- Encloses the motor controllers and brackets of a lift pod on an unmanned aircraft.
- Datum: pod centre, on the axis of a horizontal boom 80 mm across that runs right through.
- Two round plates, 180 mm across, lie level above and below with their outer faces at ±120 mm. Motors stand on them.
- Four upright posts, 10 mm thick, stand between the plates on a 168 mm circle.
- The boom has M3 threads on both flanks at mid-height, 145 mm ahead of and behind the centre.
- It is slid on from the boom's end before the plates go in.
- Air load about 50 N; rotor wash, sun and rain.
- 80 a year.

Plates and posts carry the motors, so the fairing only has to guide air and keep rain off. It is an upright cylinder crossed by a tube round the boom, with a 42 mm blend between them.

The cylinder is 186 mm across with a 2.6 mm wall. That leaves 0.4 mm round the plates and 1.4 mm to the posts. It is 240 mm high and open at both ends, flush with the plates, which drop in after it.

The tube is 88 mm across and 320 mm long, with an 80.3 mm bore that slides on the boom. Its last 31 mm at each end is a solid collar, nearly 4 mm thick. The four M3 screws sit there, in recesses 1 mm deep.

A mould would need cores in two directions and a split for the blend. Printed in PA12 powder it is one piece, with no seam to leak.

The model, in FreeCAD:

```python
"""Pod fairing."""

import FreeCAD as App
import Part
from FreeCAD import Vector

BOOM_D = 80
POD_D = 186
POD_H = 240
POD_SOCKET = (88, 320)
POD_BLEND = 42
POD_WALL = 2.6
POD_SCREW_Y = 145


def rod(at, along, d, length):
    return Part.makeCylinder(d / 2, length, at, along)


def pod_form(inset):
    height = POD_H + 2 * inset
    length = POD_SOCKET[1] - 24 * inset
    body = Part.makeCylinder(POD_D / 2 - inset, height, Vector(0, 0, -height / 2))
    socket = Part.makeCylinder(POD_SOCKET[0] / 2 - inset, length, Vector(0, 0, -length / 2))
    socket = socket.rotated(Vector(0, 0, 0), Vector(1, 0, 0), 90)
    pod = body.fuse(socket).removeSplitter()
    seams = [e for e in pod.Edges if not isinstance(e.Curve, (Part.Circle, Part.Line))]
    return pod.makeFillet(POD_BLEND + inset, seams)


POD_SCREWS = [(Vector(hand * (POD_SOCKET[0] / 2 - 1), way * POD_SCREW_Y, 0), Vector(hand, 0, 0)) for hand in (1, -1) for way in (1, -1)]

outside, inside = pod_form(0), pod_form(POD_WALL)
pod = outside.cut([inside, rod(Vector(0, -200, 0), Vector(0, 1, 0), BOOM_D + 0.3, 400)])
for at, out in POD_SCREWS:
    pod = pod.cut([rod(at, -out, 3.8, 6), rod(at, out, 6.5, 6)])

result = pod.removeSplitter()
Part.show(result)
```
